We need the cover over a small drone's electronics, which also carries the sensor box on its roof. 100 a year; outdoors, dry, sun and dust.

Datum: body centre, z = 0 on the base plate's top. The plate is 231 mm across flats with 38 mm corner cuts. Its M3 screws come up at (±58, ±109) and (±109, 0), reaching 5.5 mm in.

Contents reach z = 83, and one thin lead z = 88, between x = -14 and -3. Four 30 mm square arms leave through the corners, axes at z = 21; a 3 mm cable lies on one, up to z = 41.

The box stands on the roof at z = 93, 212 x 116 mm, centred at y = -30. With contents it weighs 1 kg, 25 N at full thrust. Its M3 screws come down at (0, -105) and (±70, 35), reaching 4 mm in. Its cable needs a 12 mm grommet hole at (-34, -66). An aerial with a 6.35 mm bush goes through the +x wall at y = -45, z = 8.

The cover must be light, yet its roof has to carry 25 N over a span of about 225 mm. At 100 a year a mould wouldn't pay, so it is powder-printed in PA12 and painted.

It is a 228 mm octagonal box, 93 mm high, with 1.5 mm walls. Three ribs, 6 mm deep, run under the roof at x = -70, 0 and 70. They cross under the box's front and rear walls and pass through the three box-screw bosses, so the load goes straight into ribs and then walls. Their undersides are at z = 85.5, clear of everything inside.

Six bosses at the foot, merged into the walls, take threaded inserts in 4 mm holes, because bare nylon threads wear when the cover is removed often. A 1.5 mm lip, 2 mm high, brings the foot out to the plate's edge.

The corner arches are 40 mm wide and 43 mm high. That leaves 5 mm beside each arm and room for the cable above it. They are open at the foot, so the cover lifts straight off.

CAD program (CadQuery, mm):

```python
"""Shell."""

import math
import cadquery as cq

ARM_Z = 440
AZIMUTH = (225, 315, 45, 135)
INSERT_D = 4
BODY, BODY_CUT, BODY_H, WALL, LIP = 228, 37, 93, 1.5, 1.5
CLAMP_H = 21
FLOOR_Z = ARM_Z - CLAMP_H
SHELL_SCREWS = [(x, y) for x in (-58, 58) for y in (-109, 109)] + [(-109, 0), (109, 0)]
ARCH_W, ARCH_H = 40, 43
ROOF_RIB, ROOF_RIBS = 6, [(-70, 0), (0, 0), (70, 0)]
ROOF_GROMMET = (-34, -66)
ROOF_HOLE = 12
SIDE_AERIAL_AT = (-45, 427)
SMA_D = 6.8
BOX = (212, 116, 48)
BOX_Y = -30
BOX_FRONT = BOX_Y - BOX[1] / 2
BOX_REAR = BOX_Y + BOX[1] / 2
BOX_SCREWS = [(0, BOX_FRONT - 17), (-70, BOX_REAR + 7), (70, BOX_REAR + 7)]


def octagon(across, cut, r, height):
    return (
        cq.Workplane("XY")
        .rect(across, across)
        .extrude(height)
        .edges("|Z")
        .chamfer(cut)
        .edges("|Z")
        .fillet(r)
    )


def rods(d, points, z, height):
    return cq.Workplane("XY", origin=(0, 0, z)).pushPoints(points).circle(d / 2).extrude(height)


p = octagon(BODY, BODY_CUT, 5, BODY_H).edges(">Z").fillet(3)
p = p.union(octagon(BODY + 2 * LIP, BODY_CUT + 1, 6, 2))
room = octagon(BODY - 2 * WALL, BODY_CUT - 0.9, 5 - WALL, BODY_H - WALL).edges(">Z").fillet(3 - WALL)
p = p.cut(room)

# Bosses for the inserts
for x, y in SHELL_SCREWS:
    outward = (0, math.copysign(1, y), 0) if y else (math.copysign(1, x), 0, 0)
    boss = (
        cq.Workplane(cq.Plane((x, y, 0), outward, (0, 0, 1)))
        .moveTo(4.4, -4.2)
        .lineTo(0, -4.2)
        .threePointArc((-4.2, 0), (0, 4.2))
        .lineTo(4.4, 4.2)
        .close()
        .extrude(9)
    )
    p = p.union(boss)
p = p.cut(rods(INSERT_D, SHELL_SCREWS, 0, 7))

# they carry the sensor box to the walls
ribs = (
    cq.Workplane("XY", origin=(0, 0, BODY_H - WALL - ROOF_RIB))
    .pushPoints(ROOF_RIBS)
    .box(WALL, BODY - WALL, ROOF_RIB + WALL / 2, centered=(True, True, False))
)
p = p.union(ribs)
p = p.union(rods(9, BOX_SCREWS, BODY_H - 7.5, 7.5))
p = p.cut(rods(INSERT_D, BOX_SCREWS, BODY_H - 6, 6))

# Arches over the arms
arch = (
    cq.Workplane("YZ", origin=(BODY / 2, 0, 0))
    .rect(ARCH_W, 2 * ARCH_H)
    .extrude(30)
    .edges("|X")
    .fillet(14)
)
for a in AZIMUTH:
    p = p.cut(arch.rotate((0, 0, 0), (0, 0, 1), a))

p = p.cut(rods(ROOF_HOLE, [ROOF_GROMMET], BODY_H - 3, 3))
y, z = SIDE_AERIAL_AT
p = p.cut(
    cq.Workplane("YZ", origin=(BODY / 2 - 3, y, z - FLOOR_Z)).circle(SMA_D / 2).extrude(3)
)  # SMA bulkhead

result = p
```
